Four shafts and pins on a floating machine need something on the end that keeps them from sliding out. One part should serve all four.

- Each end has an M16 thread, 30 mm deep, and takes an M16 × 35 bolt.
- Three are pins in steel plates, with holes of 40.3, 40.3 and 30.3 mm. Each pin ends 0.5 mm below the plate's face.
- The fourth is a 50 mm shaft in a hollow gearbox shaft of 70 mm outside diameter. It also ends 0.5 mm short.
- Endwise load: about 0.5 kN.
- Rain and splashing, and two places under water.
- 80 a year.

A plain disc does this, cut from S235 plate and zinc-plated against the wet.

The gearbox sets the diameter. The disc has to bear on a ring between 50 and 70 mm, so 70 mm covers the whole of it. On the pins the same disc overlaps the plates by about 15 mm or more all round.

The hole is 17.5 mm, normal clearance for M16. Because each pin or shaft stops 0.5 mm short, the disc seats on the plate or the hollow shaft and not on the pin's end.

At 8 mm thick it leaves 27 mm of the bolt, and past the 0.5 mm gap 26.5 mm of that enters the threads, which are 30 mm deep. The bolt therefore can't bottom before the disc is tight. The 0.5 kN endwise load is small for this thickness. The bolt's own pull is not: over the 50 mm bore the disc starts to yield at about 13 kN. Each bolt therefore gets 40 Nm, which pulls about 12.5 kN, and not the full torque for M16.

One bolt alone holds the disc, and a pin that turns in its plates could unscrew a dry bolt and slide out. All four bolts therefore go in with medium-strength thread-locking compound, which still lets a spanner undo them. The bolts are stainless and their threads in the pins and shaft are zinc-plated or stainless, and on both the compound cures slowly. So the threads are degreased and wetted with its activator first, and the compound gets a day to cure before the machine runs. A bolt that has been out is cleaned and gets fresh compound.

The part in build123d (millimetres):

```python
"""End washer."""

from build123d import *

CLEAR = {3: 3.4, 4: 4.5, 5: 5.5, 6: 6.6, 8: 9, 10: 11, 12: 13.5, 14: 15.5, 16: 17.5, 20: 22}  # holes for bolts
END_WASHER = (70, 8)  # its bolt goes in with thread-locking compound, at 40 Nm


def holes(d, points):
    """Holes right through, along z."""
    with Locations(*points):
        Cylinder(d / 2, 4000, mode=Mode.SUBTRACT)


def disc(outside, bore, thickness, *patterns):
    with BuildPart() as body:
        with BuildSketch():
            Circle(outside / 2)
            if bore:
                Circle(bore / 2, mode=Mode.SUBTRACT)
        extrude(amount=thickness)
        for d, points in patterns:
            holes(d, points)
    return body.part


result = disc(END_WASHER[0], CLEAR[16], END_WASHER[1])
```
